Inside a robot's tilting camera drum, a tiny gearmotor lies on a flat aluminium plate, and this part holds it there. The motor's can is 12 mm in diameter with two flats 10 mm apart, one of them on the plate. Two M2.5 threads go through the 8 mm plate, 10 mm to each side of the motor's axis. The motor's stall is limited to 0.2 N m, which must not twist it loose. Everything must stay inside a 40 mm bore centred on the motor's axis, 5 mm above the plate. The drum is sealed and dry but shakes as the robot drives. One goes in each robot, 50 a year.

A bridge over the motor with a screw on each side is the simplest hold. I mill it from acetal plate, which is light and will not mark the can.

The slot is 12.1 wide, so the can drops in, but only 9.7 deep for a motor 10 high. The legs therefore stop 0.3 short of the plate, and the screws press on the motor and not on the plate. The motor's torque acts across a flat 6.6 wide, so its edge pushes with 200/6.6 = 30 N, which light screws hold easily.

The bridge is 10 wide and 3.8 thick over the motor. At 100 N of clamping it bends with 50 x 6.7 = 335 N mm, or 14 MPa, low enough for a plastic under constant load. Each screw therefore gets only 0.2 x 2.5 x 50 = 25 N mm, and thread locker so that it does not shake loose. The usual torque for M2.5 is about ten times that, and would pull the legs down onto the plate and overload the bridge. At 27 long and 13.5 high its corners lie 16 mm from the axis, inside the 20 allowed.

The part in CadQuery (millimetres):

```python
"""Head motor clip."""

import cadquery as cq

CLEAR = {2: 2.4, 2.5: 2.9, 3: 3.4, 4: 4.5, 5: 5.5, 8: 8.4}
BASE = (True, True, False)

CLIP_SCREW = 10
CLIP_H, CLIP_GAP = 13.5, 0.3  # the legs end at z = 0, which lies CLIP_GAP above the plate, so that the screws clamp the motor
wide = 12
high = 10

clip = (
    cq.Workplane("XY")
    .box(2 * CLIP_SCREW + 7, 10, CLIP_H, centered=BASE)
    .cut(cq.Workplane("XY").box(wide + 0.1, 10, high - CLIP_GAP, centered=BASE))
    .faces(">Z")
    .workplane(origin=(0, 0, CLIP_H))
    .pushPoints([(k * CLIP_SCREW, 0) for k in (-1, 1)])
    .hole(CLEAR[2.5])
)

result = clip
```
